If fire breaks out round the compressor of a gas turbine, extinguishing agent comes from the airframe through the firewall and has to be spread ahead of it: most of it forward, the rest down on the casing between 60 and 300 mm from the wall. The pipe for this starts at a 20.5 mm hole in the 1.5 mm sheet of the wall, 170 mm above the engine's axis and 55 mm to one side, and has no other support. Behind the wall the airframe's line screws on with a female thread M20 × 1.5 and needs 12 mm of it; vibration and trolley bumps may reach 5 g, and 24 pipes are needed a year.

The pipe hangs from thin sheet by one end, so it should be light. In stainless steel 304, 2 mm thick, it weighs 0.29 kg; left at 24 mm outside, it would weigh nearly three times as much and strain the wall accordingly.

It is drawn tube, 24 mm outside and 14 mm inside, and reaches 326 mm forward. Ahead of a 6 mm collar at the wall it is turned down to 18 mm outside. The rear end is turned down to M20 × 1.5 over 20 mm. The collar rests against the wall, and a 6 mm lock nut behind it leaves 12.5 mm of thread for the airframe's line. Both go on with anti-seize paste, since stainless threads can gall.

The front end stays open. Its 154 mm² stand against 35 mm² in the five 3 mm holes beneath, so most of the agent goes forward. The holes are 60 mm apart, from 60 to 300 mm ahead of the wall.

The weakest place is the thread's relief, 17.7 mm across. At 5 g it sees 14 × 144 / 331 = 6 MPa. Aluminium softens in a flame: 6061 begins to melt at about 580 °C, and burning fuel reaches some 1,100 °C. A pipe of it could fail before the agent comes, and leave a 20.5 mm hole in the firewall. Stainless steel 304 begins to melt only at about 1,400 °C. How long the pipe lasts in a flame is still to be tested.

The part in build123d (millimetres):

```python
"""Spray pipe. The extinguisher pipe over the compressor; its end, M20 x 1.5, takes the airframe's line.

X runs aft along the pipe's own axis from the front face of the wall, and Z points up.
"""

from build123d import *

SPRAY_D = 18  # in stainless steel 304, which melts only above the flame's heat; 2 mm thick, it stays light
SPRAY_COLLAR = (24, 6)  # diameter and length, at the wall
SPRAY_LENGTH = 326
SPRAY_THREAD = 20
DOWN = (Align.CENTER, Align.CENTER, Align.MAX)


def under(x, y, z):
    return Pos(x, y, z) * Rot(180, 0, 0)


def outline(points, plane=Plane.XY):
    """A polygon; a third number rounds its corner."""
    with BuildSketch(plane) as sketch:
        Polygon(*[p[:2] for p in points], align=None)
        for u, v, radius in (p for p in points if len(p) == 3):
            fillet(sketch.vertices().sort_by_distance((u, v, 0))[0], radius)
    return sketch.sketch


def closed(outside, inside=None):
    """The section between an outside and a bore, or the axis."""
    return [*outside, *reversed(inside or [(outside[0][0], 0), (outside[-1][0], 0)])]


def turn(section, mode=Mode.ADD, z=0):
    """Revolves a section about X, or about a line z above it."""
    revolve(outline(section, Plane.XY.offset(z)), Axis((0, 0, z), (1, 0, 0)), mode=mode)


def ring(x0, x1, r0, r1, mode=Mode.ADD, z=0):
    turn([(x0, r0), (x1, r0), (x1, r1), (x0, r1)], mode, z)


def drill(places, d, depth):
    """Like holes that run against the Z of their places."""
    with Locations(*places):
        Cylinder(d / 2, depth, align=DOWN, mode=Mode.SUBTRACT)


def grooves(table):
    """Grooves round a shaft along X, each from its ends and the radius of its floor."""
    for x0, x1, r in table:
        ring(x0, x1, r, r + 3, Mode.SUBTRACT)


SPRAY_PIPE = [(-SPRAY_LENGTH, SPRAY_D / 2 - 1), (1 - SPRAY_LENGTH, SPRAY_D / 2), (-SPRAY_COLLAR[1], SPRAY_D / 2),
              (-SPRAY_COLLAR[1], SPRAY_COLLAR[0] / 2), (0, SPRAY_COLLAR[0] / 2), (0, SPRAY_THREAD / 2), (19, SPRAY_THREAD / 2),
              (20, SPRAY_THREAD / 2 - 1)]
SPRAY_BORE, SPRAY_RELIEF = 14, (0, 3, 8.85)
SPRAY_HOLES = [under(-x, 0, -SPRAY_D / 2) for x in range(60, 320, 60)]

with BuildPart() as pipe:
    turn(closed(SPRAY_PIPE, [(SPRAY_PIPE[end][0], SPRAY_BORE / 2) for end in (0, -1)]))
    grooves([SPRAY_RELIEF])
    drill(SPRAY_HOLES, 3, 7)

result = pipe.part
```
